A guide robot watches for stairs with four small range sensors that look down and outward, 30° off the vertical. Each needs a seat on a flat, level plastic floor inside the body; that makes 600 seats a year.

Use the point where the beam meets the floor's upper face as datum. The floor has a 10 mm hole there, bored along the beam. The sensor has a flange 42 × 14 mm and 2 mm thick, with two 3.4 mm holes 34 mm apart across the direction of lean. Its nose, 9 mm across, stands 3 mm out of the flange on the beam's axis. It weighs 8 g and is screwed on from above.

The angle matters: it decides how early an edge is seen.

The part turns a level floor into a seat at 30°. It is a block 42 × 19 mm, cut by a plane square to the beam, which lies 9 mm from the floor along the beam. The thickness so runs from about 3 mm at the low edge to 14 mm at the high one.

A 10 mm bore follows the beam and lines up with the floor's hole. A pin through both sets the wedge while the adhesive cures, so no marking out is needed and the aim is right. The bore also clears the sensor's 9 mm nose.

Two 2.3 mm holes, 34 mm apart, take 2.9 mm tapping screws. With 9.5 mm screws through a 2 mm flange, 7.5 mm goes in, of which about 5 mm behind the point bites, and the 9 mm of nylon holds it all.

I sinter it in PA12: it takes tapping screws well, and a small angled piece needs no tool.

The part in CadQuery (millimetres):

```python
"""Sensor wedge."""

import math

import cadquery as cq

DROP_TILT = 30
DROP_RISE = 9
DROP_BORE = 10
DROP_HOLES = 34

tilt = math.radians(DROP_TILT)
UP = cq.Vector(0, -math.sin(tilt), math.cos(tilt))
DROP_SEAT = cq.Plane(origin=UP * DROP_RISE, xDir=(1, 0, 0), normal=UP)

# bonded to the floor over a pin through this bore and the floor's hole
wedge = (
    cq.Workplane("XY")
    .center(0, -3)
    .rect(DROP_HOLES + 8, 19)
    .extrude(2 * DROP_RISE)
    .edges("|Z")
    .fillet(4)
)

above = cq.Workplane(DROP_SEAT).rect(100, 100).extrude(2 * DROP_RISE)
bore = cq.Workplane(DROP_SEAT).circle(DROP_BORE / 2).extrude(-2 * DROP_RISE)
holes = (
    cq.Workplane(DROP_SEAT)
    .pushPoints([(DROP_HOLES / 2, 0), (-DROP_HOLES / 2, 0)])
    .circle(2.3 / 2)
    .extrude(-2 * DROP_RISE)
)

result = wedge.cut(above).cut(bore).cut(holes)
```
